Cover a flapping wing's skeleton with a surface that bears up to 7 mN of air load and adds almost no inertia at 170 Hz. In mm, u outward and v forward, the leading spar's centreline runs from (3.0, 0.38) straight to (7.7, 1.0) and curves to (13, 0.55), narrowing from 0.24 to 0.13 wide; a curved root rib goes from (0.6, -0.9) by (1.0, -2.3) to (2.3, -3.6); two slanted ribs end at (7.4, -4.3) and (11.8, -2.2); and a root block has its rear edge at v = -1.0 from u = 0.5 to 3.2. Nothing may reach behind v = -5; 20 a year are wanted.

Polyester film is light and tough and can be glued to the skeleton. I use 2.5 µm: over about 50 mm² it weighs some 0.17 mg, and the air load averages only 7 mN / 50 mm² = 0.14 kPa.

The front edge follows the spar's centreline, so half the spar's width is left as bonding land, 0.12 mm at the root and 0.065 mm at the tip. The inner edge follows the root rib and laps the root block by 0.1 mm.

The trailing edge is mine to choose. I run it close to the ends of both slanted ribs, so that they support it there: a straight cut from the tip to (11.5, -2.8), then two arcs with a corner at (7.5, -4.35). The outline is laser-cut flat.

The part in CadQuery (millimetres):

```python
"""Wing membrane."""

import cadquery as cq

MEMBRANE = 0.0025  # 1.5 micron film is too thin to cut here
WING_L = 13
SPAR = [(3.0, 0.38), (7.7, 1.0), (WING_L, 0.55)]  # straight, then an arc
RIBS = [((3.1, -0.9), 5.5), (SPAR[1], 5.15)]
ROOT_RIB = [(0.6, -0.9), (1.0, -2.3), (2.3, -3.6)]
TRAILING_EDGE = [(11.5, -2.8), (9.6, -3.8), (7.5, -4.35), (4.8, -4.45)]  # two arcs to the root rib


result = (
    cq.Workplane("XY")
    .moveTo(*SPAR[0])
    .lineTo(*SPAR[1])
    .tangentArcPoint(SPAR[2], relative=False)
    .lineTo(*TRAILING_EDGE[0])
    .threePointArc(TRAILING_EDGE[1], TRAILING_EDGE[2])
    .threePointArc(TRAILING_EDGE[3], ROOT_RIB[2])
    .threePointArc(ROOT_RIB[1], ROOT_RIB[0])
    .lineTo(*RIBS[0][0])
    .close()
    .extrude(MEMBRANE)
)
```
